Background: this double gear turns at 711 rpm. It takes the drive from a small motor and passes it to a wheel that can be slid out of mesh with the gear after it. Heights are in mm from the gear's lower seat.

- It turns on a fixed 2.0 mm steel pin. An upper seat limits it at 15.1.
- Motor pinion: polyamide, 16 teeth, module 0.5, 20°, shift +0.2, from -0.3 to 3.5; centre distance 16.0.
- Driven wheel: polyamide, 46 teeth, module 0.5, shift -0.2, 2.5 wide; centre distance 16.0. It sits at 7.7 to 10.2 and slides down to 3.2 to 5.7. It must stay in mesh with this gear all the way.
- The motor's rotor, 21 across, turns above the motor pinion, from 3.9 upwards.
- The motor gives at most 4.7 mN m.
- Quiet, greased for life, -30 to +50 °C, up to 95% humidity.
- 20,000 a year.

Both centre distances of 16 mm make 64 teeth per pair, so this gear has 48 teeth below and 18 above. The forces are small: 4.7/4 = 1.2 N comes in and 14.1/4.5 = 3.1 N goes out. Moulded acetal suffices. It runs well against polyamide and hardly swells in damp air.

The sliding wheel sets the shape. The 18-tooth pinion is 7.8 mm long, from 2.9 to 10.7, so the wheel never leaves it. The 48-tooth wheel ends at 2.9, which is 0.3 mm below the sliding wheel's lowest position and 1 mm below the rotor. The pinion's tip radius is 5 mm and passes the rotor's edge with 0.5 mm to spare.

Above it a plain 5.4 mm hub fills the height up to the upper seat and leaves about 0.35 mm of end play. The bore is 2.1 mm, for a free fit on the pin.

CAD program (CadQuery, mm):

```python
"""First gear. z = 0 is its lower face, drawn 0.1 above the lower seat from which the brief counts its heights."""

import math
import cadquery as cq


def polar(centre, radius, angle):
    return (centre[0] + radius * math.cos(math.radians(angle)), centre[1] + radius * math.sin(math.radians(angle)))


def slope(angle):
    return math.tan(math.radians(angle))


STAGES = [(1, 11, 34), (0.6, 14, 50), (0.5, 15, 54), (0.5, 15, 44), (0.5, 16, 42), (0.5, 18, 46), (0.5, 16, 48)]  # 2346 : 1 in all
STAGE_SHIFT = [0.35, 0.3, 0.3, 0.3, 0.2, 0, 0.2]  # profile shift of the pinion; its wheel has the opposite
BACKLASH = 0.05  # off each gear's teeth
WHEEL_BACKLASH = [BACKLASH] * 3 + [0.12] + [BACKLASH] * 3  # more in the fourth stage, whose centres may close by 0.23
SWELL_SHIFT = [0] * 5 + [-0.2, 0]  # further profile shift of a wheel: the sliding gear's is moulded small, as polyamide grows in damp air
FAST_PIN = 2
FAST_PLAY = 0.1
FIRST_SEAT = 54.4
FIRST_Z = (39.4, 42.2, 50, FIRST_SEAT - 0.25)  # wheel, pinion, hub


def involute(module, teeth, shift=0, thin=BACKLASH):
    """A 20 degree spur gear with a tooth on +x."""
    pitch = module * teeth / 2
    base, tip, root = pitch * math.cos(math.radians(20)), pitch + module * (1 + shift), pitch - module * (1.25 - shift)
    start = base if base > root + 0.1 else root
    middle = 0.55 * start + 0.45 * tip

    def half(r):
        pressure = math.acos(min(base / r, 1))
        return math.degrees((module * (math.pi / 2 + 2 * shift * slope(20)) - thin) / (2 * pitch) + slope(20) - math.radians(20) - math.tan(pressure) + pressure)

    sketch = cq.Workplane("XY").moveTo(*polar((0, 0), root, -half(start)))
    for k in range(teeth):
        at = lambda r, angle: polar((0, 0), r, k * 360 / teeth + angle)
        if start > root:
            sketch = sketch.lineTo(*at(start, -half(start)))
        sketch = (
            sketch.threePointArc(at(middle, -half(middle)), at(tip, -half(tip)))
            .threePointArc(at(tip, 0), at(tip, half(tip)))
            .threePointArc(at(middle, half(middle)), at(start, half(start)))
        )
        if start > root:
            sketch = sketch.lineTo(*at(root, half(start)))
        sketch = sketch.threePointArc(at(root, 180 / teeth), at(root, 360 / teeth - half(start)))
    return sketch.close()


def pinion(stage):
    return involute(STAGES[stage][0], STAGES[stage][1], STAGE_SHIFT[stage])


def wheel(stage):
    return involute(STAGES[stage][0], STAGES[stage][2], SWELL_SHIFT[stage] - STAGE_SHIFT[stage], WHEEL_BACKLASH[stage])


z = [level - FIRST_Z[0] for level in FIRST_Z]
hub_height = z[3] - z[2]
hub = cq.Solid.makeCone(5.4 / 2, 5.4 / 2 - hub_height * slope(1), hub_height, pnt=cq.Vector(0, 0, z[2]))
bore = cq.Workplane("XY").circle((FAST_PIN + FAST_PLAY) / 2).extrude(z[3])

result = (
    wheel(6).extrude(z[1])
    .union(pinion(5).extrude(z[2] - z[1]).translate((0, 0, z[1])))
    .union(cq.Workplane(obj=hub))
    .cut(bore)
)
```
